A limit switch on a robot's fixed base tells the safety circuit when the arm is over the loading rack. I need its bracket.

Take the robot's vertical axis and the base's machined pad as datums: x forward, y to the left, h up from the pad.

- The pad has M6 threads at (−262, −35) and (−262, 125).
- The switch's back must lie at x = −233, facing forward. Its two M4 screws are at y = −30, h = 22 and 48, and take nuts on the far side.
- The turret turns overhead, with its underside at h = 68. A stop dog hangs from it down to h = 3, and sweeps out to 223 mm from the axis.
- At rest, the switch's lever reaches forward to x = −220, with its underside at h = 63.5.

A cam swings the switch's 20 mm roller lever by 50°. The contacts are forced open by 40°, so 10° is what we have for all errors. The lever's force is small, but the robot jerks and dust settles everywhere. We build 1,500 a year.

Ten degrees on a 20 mm lever is 3.5 mm at the roller. Bent sheet is far more accurate than that, so nothing needs machining: the bracket is 3 mm S355, laser cut and bent once.

The foot is 38 mm wide and 200 mm long, and lies on the pad with its two 6.6 mm holes 160 mm apart. That wide stance keeps the switch from turning when the robot jerks. The fold along its forward edge raises a wall whose rear face lies at x = −233, where the switch's back belongs. Two 4.5 mm holes take the M4 screws, and in front of the wall there are 9 mm for their nuts and ends before the stop dog's path.

The wall ends 62 mm above the pad, 6 mm below the turret. The switch's lever passes only 1.5 mm above it, and the play of the M4 screws could tilt the switch enough to close that gap, so the switch must be held level while they are tightened. The wall runs the full length of the foot, so the long bend stiffens both. Beside the switch it has a 90 × 28 mm window, and its upper corners are cut off.

CAD program (FreeCAD, mm):

```python
"""Switch bracket."""

import FreeCAD as App
import Part
from FreeCAD import Vector

CLEARANCE = {4: 4.5, 5: 5.5, 6: 6.6, 8: 9, 10: 11, 12: 13.5, 16: 17.5, 20: 24}


def corners(a0, a1, b0, b1):
    return [(a0, b0), (a1, b0), (a1, b1), (a0, b1)]


def prism(outline, t):
    points = [Vector(x, y, 0) for x, y in outline]
    return Part.Face(Part.makePolygon(points + points[:1])).extrude(Vector(0, 0, t))


def leaf(outline, t, holes=(), windows=()):
    plate = prism(outline, t)
    for window in windows:
        plate = plate.cut(prism(window, t))
    for x, y, d in holes:
        plate = plate.cut(Part.makeCylinder(d / 2, t, Vector(x, y, 0)))
    return plate


def holes(places, d):
    return [(*place, d) for place in places]


BOX_TOP = 198
SWITCH_SCREWS = [(-262, -35), (-262, 125)]
BRACKET_T = 3
SWITCH_FIXINGS, SWITCH_FOLD = [(-30, 222), (-30, 248)], -236
t = BRACKET_T

base = leaf(corners(-274, SWITCH_FOLD, -55, 145), t, holes(SWITCH_SCREWS, CLEARANCE[6]))

# The inner radius is one thickness.
fold_centre = Vector(SWITCH_FOLD, 145, 2 * t)
section = Part.Face(Part.makePolygon([
    Vector(SWITCH_FOLD, -55, 0),
    Vector(SWITCH_FOLD, 145, 0),
    Vector(SWITCH_FOLD, 145, t),
    Vector(SWITCH_FOLD, -55, t),
    Vector(SWITCH_FOLD, -55, 0),
]))
bend = section.revolve(fold_centre, Vector(0, -1, 0), 90)

# The upright leaf is drawn flat, x along the fold and y away from it, then stood up.
upright = leaf(
    [(0, 0), (200, 0), (200, 50), (194, 56), (20, 56), (0, 40)],
    t,
    holes([(145 - y, z - BOX_TOP - 2 - 2 * BRACKET_T) for y, z in SWITCH_FIXINGS], CLEARANCE[4]),
    windows=[corners(22, 112, 12, 40)],
)
stand = App.Placement(
    Vector(SWITCH_FOLD + 2 * t, 145, 2 * t),
    App.Rotation(Vector(0, 0, 1), -90) * App.Rotation(Vector(1, 0, 0), 90),
)
upright = upright.transformed(stand.toMatrix())

result = base.multiFuse([bend, upright]).removeSplitter()
Part.show(result)
```
